Behind the front panel of a pull-out tape magazine sits its head, which joins the panel to the cartridge stack and gives the lock its hold. Take x outward (left, seen from the front) from the mouth, y rearward from the head's rear rim and z from mid-height: the magazine's full section is 119 wide and 124.2 high, its back stepped in to x 105 between z ±47. The first segment's draft brings it to the rim 1.1 mm smaller all round, and it sends in 3 mm lips and two hooks at x 7 to 19, 6.5 deep, under roof and over floor. Its first divider's fingers and rails also reach 6.6 mm into the head from x 1.5 to 102, and its shelves 16 mm from x 20 to 102. Two M4 tie rods at x 111.3, z ±54.5 pull with 136 N each; the panel is screwed on at y -94.2 (x 14.6 and 92.6, z 1 and 51), its grip reaching back to y -79 below z -11; a pawl drops in at y -48.5, z 8.7, x 106 to 116, and must hold 100 N, and a 5 mm sensor slot at y -2.5 must see the magazine seated; 4,000 a year.

The head is a cup open to the rear, moulded in polycarbonate with 1.8 mm walls and half a degree of draft, so one core forms the inside.

Its front is stepped. Above the panel's grip a nose runs forward to the screws; below it the wall stays back at y -79.

Each tie rod ends in a threaded insert, set in a boss 9.4 mm across and 10 mm long on the inside of that wall, straight in line with the pull.

For the lock I run one rib along the recessed back, from the rim to y -48.5 and out to x 115. Its front end is the strike: the pawl overlaps it by about 16 mm², over which 100 N averages 6 MPa, though the pawl's sloping face touches the upper edge first. Its rear end, 2.8 mm thick, passes through the sensor's slot and reports the magazine seated, so no separate flag is needed.

Grooves 0.6 to 0.7 mm deep in roof and floor catch the segment's hooks. A slide forms them from the mouth.

The model, in build123d:

```python
"""Left head: drawn as the right one, with x outward from the mouth, and mirrored at the end, so that outward is -x in the result."""

from functools import cache
from math import radians, tan
from build123d import *

Y = Vector(0, 1, 0)
SIDES = (-1, 1)
CUT = Mode.SUBTRACT
DRAFT = 0.5
T = 1.21
FRONT_D = 20
PANEL_D = FRONT_D - T
PANEL_WALL = 2
GRIP_D = 32
BOSS_D = 6.4
FASCIA_SCREWS = [(x, z) for x in (116, 194) for z in (66, 116)]
MAG_X, MAG_Z, MAG_Y = 101.4, 65, 113
MAG_W, MAG_BACK, MAG_HALF, RUNNER_Z, MAG_WALL = 119, 105, 62.1, 47, 1.8
COLUMN_PITCH = 121.5
SLOT_W = 106.4
DIVIDER = 2
GUIDE_H = (COLUMN_PITCH - DIVIDER - SLOT_W) / 2
LEAD_IN = 1
HOOK_X, HOOK_NECK, HOOK_L, HOOK_Z, SLIDE_X = (7, 19), 4.3, 6.5, MAG_HALF - MAG_WALL + 0.5, -6  # keep the seams shut at the mouth
TIE_RODS = [(111.3, s * 54.5) for s in SIDES]
HEAD_X, HEAD_STEP_Y, HEAD_STEP, HEAD_RIBS = 2.6, 56, 1.5, (37.5, 75.5)
HEAD_WALL_Y, INSERT_BOSS_H = GRIP_D + PANEL_WALL, 10
STRIKE_Y, STRIKE_Z, STRIKE_X, STRIKE_T = 64.5, 73.7, 216.4, 2.8


def level(z):
    return Plane.XY.offset(z)


def across(y):
    """Sketch plane (x, z) that faces the front."""
    return Plane.XZ.offset(-y)


def flank(x):
    """Sketch plane (y, z) that faces right."""
    return Plane.YZ.offset(x)


def span(u0, u1, v0, v1, r=0, mode=Mode.ADD):
    """A rectangle between two pairs of limits, in the sketch at hand."""
    with Locations(((u0 + u1) / 2, (v0 + v1) / 2)):
        if r:
            RectangleRounded(abs(u1 - u0), abs(v1 - v0), r, mode=mode)
        else:
            Rectangle(abs(u1 - u0), abs(v1 - v0), mode=mode)


def outline(*points, mode=Mode.ADD):
    """A polygon through points, either way round, in the sketch at hand."""
    area = sum(a[0] * b[1] - a[1] * b[0] for a, b in zip(points, points[1:] + points[:1]))
    Polygon(*(points if area > 0 else points[::-1]), align=None, mode=mode)


def block(x0, x1, y0, y1, z0, z1, mode=Mode.ADD):
    with Locations(((x0 + x1) / 2, (y0 + y1) / 2, (z0 + z1) / 2)):
        Box(abs(x1 - x0), abs(y1 - y0), abs(z1 - z0), mode=mode)


def post(places, way, d, length, taper=0, mode=Mode.ADD):
    """Round bosses or holes that start at places and narrow along way."""
    with Locations(*(Plane(p, z_dir=way) for p in places)):
        base = (Align.CENTER, Align.CENTER, Align.MIN)
        if taper:
            Cone(d / 2, d / 2 - length * tan(radians(taper)), length, align=base, mode=mode)
        else:
            Cylinder(d / 2, length, align=base, mode=mode)


def rib(plane, limits, height, r=0, taper=DRAFT, mode=Mode.ADD):
    """A drafted rectangular rib or pocket; a negative height runs against the plane's normal."""
    u0, u1, v0, v1 = limits
    with BuildSketch(plane if height > 0 else Plane(plane.origin, plane.x_dir, -plane.z_dir)) as foot:
        span(u0, u1, *((v0, v1) if height > 0 else (-v0, -v1)), r)
    extrude(foot.sketch, abs(height), taper=taper, mode=mode)


def magazine_section(y, inset=0, mouth=0, mouth_r=0):
    """The magazine seen from the front, with a hollow runner at each outer corner."""
    x, back, top, step = MAG_W - inset, MAG_BACK - inset, MAG_HALF - inset, RUNNER_Z + inset
    with BuildSketch(across(y)) as section:
        outline((mouth, -top), (x, -top), (x, -step), (back, -step), (back, step), (x, step), (x, top), (mouth, top))
        fillet(section.vertices().group_by(Axis.X)[-1], max(3 - inset, 1.2))
        if mouth_r:
            fillet(section.vertices().group_by(Axis.X)[0], mouth_r)
    return section.sketch


def hook_grooves(rim):
    """In roof and floor, open toward the mouth."""
    with BuildPart() as grooves:
        for s in SIDES:
            rib(flank(SLIDE_X), (rim - HOOK_L - 0.5, rim - HOOK_NECK + 0.35, s * 56, s * (HOOK_Z + 0.27)), HOOK_X[1] + 0.5 - SLIDE_X)
    return grooves.part


def strike(y, tip_x, length):
    """A rib on the magazine's back that runs forward from y; the pawl drops in before its end."""
    z = STRIKE_Z - MAG_Z
    rib(across(y), (MAG_BACK - 1.4, tip_x - MAG_X, z - STRIKE_T / 2, z + STRIKE_T / 2), length)


def head_body(inset=0):
    """The outside of the magazine's head, or with inset the room in it; y = 0 is its rim on the first divider."""
    step, wall, nose = (y - MAG_Y + inset for y in (HEAD_STEP_Y, HEAD_WALL_Y, PANEL_D))
    small = HEAD_STEP + inset - step * tan(radians(DRAFT))
    with BuildPart() as body:
        extrude(magazine_section(0, inset, HEAD_X + inset, 3 - inset), -step, taper=DRAFT)
        extrude(magazine_section(step, small, HEAD_X + small, 3 - inset), step - wall, taper=DRAFT)
        rib(across(wall), (HEAD_X + 3 + inset, MAG_BACK - 5 - inset, 56 - MAG_Z + inset, MAG_HALF - 2.5 - inset), wall - nose, r=3 - inset)
    return body.part


@cache
def make_right_head():
    wall, nose = HEAD_WALL_Y - MAG_Y + MAG_WALL, PANEL_D - MAG_Y
    screws = [(x - MAG_X, nose, z - MAG_Z) for x, z in FASCIA_SCREWS]
    with BuildPart() as head:
        add(head_body())
        chamfer(head.faces().sort_by(Axis.Y)[-1].edges(), LEAD_IN)
        add(head_body(MAG_WALL), mode=CUT)
        add(hook_grooves(0), mode=CUT)
        for x in HEAD_RIBS:
            block(x - 1, x + 1, HEAD_STEP_Y - MAG_Y - 3, HEAD_STEP_Y - MAG_Y, MAG_HALF - 2.6, MAG_HALF - 0.8)
        with BuildSketch(level(MAG_HALF - 3)):
            outline((20, 0), (24, -4), (86, -4), (90, 0))
        extrude(amount=4, mode=CUT)
        # Room for the first divider's fingers, the strike, the bosses for the tie rods, and sockets for two bosses of the fascia
        rib(across(0), (0, HEAD_X + 4, 1.9 - MAG_HALF, MAG_HALF - 1.9), GUIDE_H + 1, mode=CUT)
        strike(0, STRIKE_X, MAG_Y - STRIKE_Y)
        post([(x, wall, z) for x, z in TIE_RODS], Y, 9.4, INSERT_BOSS_H, DRAFT)
        post([(x, wall + INSERT_BOSS_H, z) for x, z in TIE_RODS], -Y, 5, INSERT_BOSS_H, mode=CUT)
        post(screws[::3], -Y, BOSS_D + 2.8, 2)
        post(screws[::3], -Y, BOSS_D, 2, mode=CUT)
        post(screws, Y, 3.2, MAG_WALL, mode=CUT)
    return head.part


part = make_right_head()

with BuildPart() as mirrored:
    add(part)
    mirror(about=Plane.YZ, mode=Mode.REPLACE)

result = mirrored.part
```
